Under a small robot's chassis, whose underside is 23.4 mm above the floor, this part holds a 37 × 25 × 10 mm pouch cell and the front ball caster. From the chassis' centre, y rearward, the cell is centred at (0, −12) with a foam pad above it, 3 mm thick when free and 2 mm as fitted, and four thin leads leaving rearward at x = −17; M2 screws go up at (±9, 11.5). The caster is 15 mm high with a 14.5 mm cup and two ears, 6 mm wide, at (±7.5, −34.5), and is held by 2.9 × 16 mm screws driven down through the 1.6 mm chassis, which need the full 6 mm of its ears. A hand on the robot puts up to 17 N on the caster, 2 mm floor strips must pass below, and 1,000 a year are made without a mould.

With no mould allowed, the tray is printed in PA12 powder, open side up, which lets box, tongues and bosses be one piece.

The box gives the cell 0.5 mm all round, so nothing squeezes the pouch sideways, and the foam presses it into the 12 mm depth. Walls and floor are 1.2 mm. The bottom ends 10.2 mm above the floor, well over the strips.

The caster must come down by 23.4 − 15 = 8.4 mm. Two bosses 8.4 mm across on the front tongue do that, and the screws then reach 16 − 1.6 − 8.4 = 6 mm into the ears. A 1.2 mm high rim round the outer half of each boss's end locates the ears with 0.2 mm of play. The 17 N passes straight up the bosses in compression.

The rear tongue takes the M2 screws. A 3.6 mm notch in the back wall lets the leads out and leaves a low sill.

The model, in OpenSCAD:

```openscad
// Battery tray. The origin lies under the chassis' centre. The front tongue carries the caster, the rear one two screws.

$fn = 96;

BOARD_T = 1.6;
WHEEL_D = 60;
MOTOR_H = 10;
AXLE_Z = WHEEL_D / 2;
DECK_Z = AXLE_Z - MOTOR_H / 2;  // top of the chassis
BELLY_Z = DECK_Z - BOARD_T;
M2_HOLE = 2.2;
M3_HOLE = 3.2;
CASTER_Y = -34.5;
CASTER_PITCH = 15;
CELL_L = 37;
CELL_W = 25;
CELL_T = 10;
CELL_BOARD = 3;
CELL_Y = -12;  // close behind the caster, so that its weight keeps the nose down
CELL_PLAY = 0.5;
PAD_T = 2;
TRAY_WALL = 1.2;
TRAY_FLANGE = 1.6;
TRAY_SILL = 1.6;
TRAY_NOTCH = 3.6;
LEAD_X = (CELL_BOARD - CELL_L) / 2;
TRAY_DEPTH = CELL_T + PAD_T;
TRAY_SCREW_X = 9;
TRAY_SCREW_Y = 11.5;
TRAY_EDGE = 4;
CASTER_H = 15;
CASTER_EAR_D = 6;
CASTER_CUP_D = 14.5;
SPACER_D = 8.4;
SPACER_L = BELLY_Z - CASTER_H;  // two bosses on the tray's tongue bring it down to the floor
SPACER_RIM = 1.2;
SPACER_PLAY = 0.2;  // their rims locate its ears
SIDES = [1, -1];
CASTER_PLACES = [for (a = SIDES) [a * CASTER_PITCH / 2, CASTER_Y]];
TRAY_PLACES = [for (a = SIDES) [a * TRAY_SCREW_X, TRAY_SCREW_Y]];
eps = 0.01;

// puts its children at the centres of a rounded rectangle's corners
module corners(l, w, r) {
    for (x = SIDES, y = SIDES)
        translate([x * (l / 2 - r), y * (w / 2 - r)]) children();
}

module rounded_rect(l, w, r) {
    hull() corners(l, w, r) circle(r);
}

// block below z = 0 with upright corners of radius r and its lower edge rounded by f
module tub(l, w, h, r, f) {
    hull() corners(l, w, r)
        rotate_extrude()
            polygon(concat(
                [[0, 0], [0, -h]],
                [for (i = [0:24]) let (a = -90 + i * 90 / 24)
                    [r - f + f * cos(a), -h + f + f * sin(a)]],
                [[r, 0]]
            ));
}

module tongues() {
    front = CELL_Y - CASTER_Y;
    rear = TRAY_SCREW_Y - CELL_Y;
    translate([0, CASTER_Y - SPACER_D / 2 + front / 2])
        rounded_rect(CASTER_PITCH + SPACER_D, front, SPACER_D / 2);
    translate([0, TRAY_SCREW_Y + TRAY_EDGE - rear / 2])
        rounded_rect(2 * (TRAY_SCREW_X + TRAY_EDGE), rear, TRAY_EDGE);
}

module hole(d) {
    translate([0, 0, -TRAY_DEPTH - TRAY_WALL - eps])
        cylinder(d = d, h = TRAY_DEPTH + TRAY_WALL + 2 * eps);
}

difference() {
    union() {
        translate([0, CELL_Y, 0])
            tub(CELL_L + 2 * (CELL_PLAY + TRAY_WALL), CELL_W + 2 * (CELL_PLAY + TRAY_WALL),
                TRAY_DEPTH + TRAY_WALL, 1 + TRAY_WALL, TRAY_WALL);
        translate([0, 0, -TRAY_FLANGE])
            linear_extrude(TRAY_FLANGE) tongues();
        for (p = CASTER_PLACES)
            translate([p.x, p.y, -SPACER_L - SPACER_RIM])
                cylinder(d = SPACER_D, h = SPACER_L + SPACER_RIM);
    }

    // the seat for the caster's ears
    translate([0, CASTER_Y, -SPACER_L - SPACER_RIM - eps])
        linear_extrude(SPACER_RIM + eps) {
            hull()
                for (a = SIDES)
                    translate([a * CASTER_PITCH / 2, 0])
                        circle(d = CASTER_EAR_D + 2 * SPACER_PLAY);
            square([CASTER_PITCH, CASTER_CUP_D], center = true);
        }

    translate([0, CELL_Y, -TRAY_DEPTH])
        linear_extrude(TRAY_DEPTH + eps)
            rounded_rect(CELL_L + 2 * CELL_PLAY, CELL_W + 2 * CELL_PLAY, 1);

    // the way out for the cell's leads
    translate([LEAD_X - TRAY_NOTCH / 2, CELL_Y + CELL_W / 2 - 2 * TRAY_WALL, TRAY_SILL - TRAY_DEPTH])
        cube([TRAY_NOTCH, 4 * TRAY_WALL, TRAY_DEPTH - TRAY_SILL + eps]);

    for (p = CASTER_PLACES)
        translate(p) hole(M3_HOLE);
    for (p = TRAY_PLACES)
        translate(p) hole(M2_HOLE);
}
```
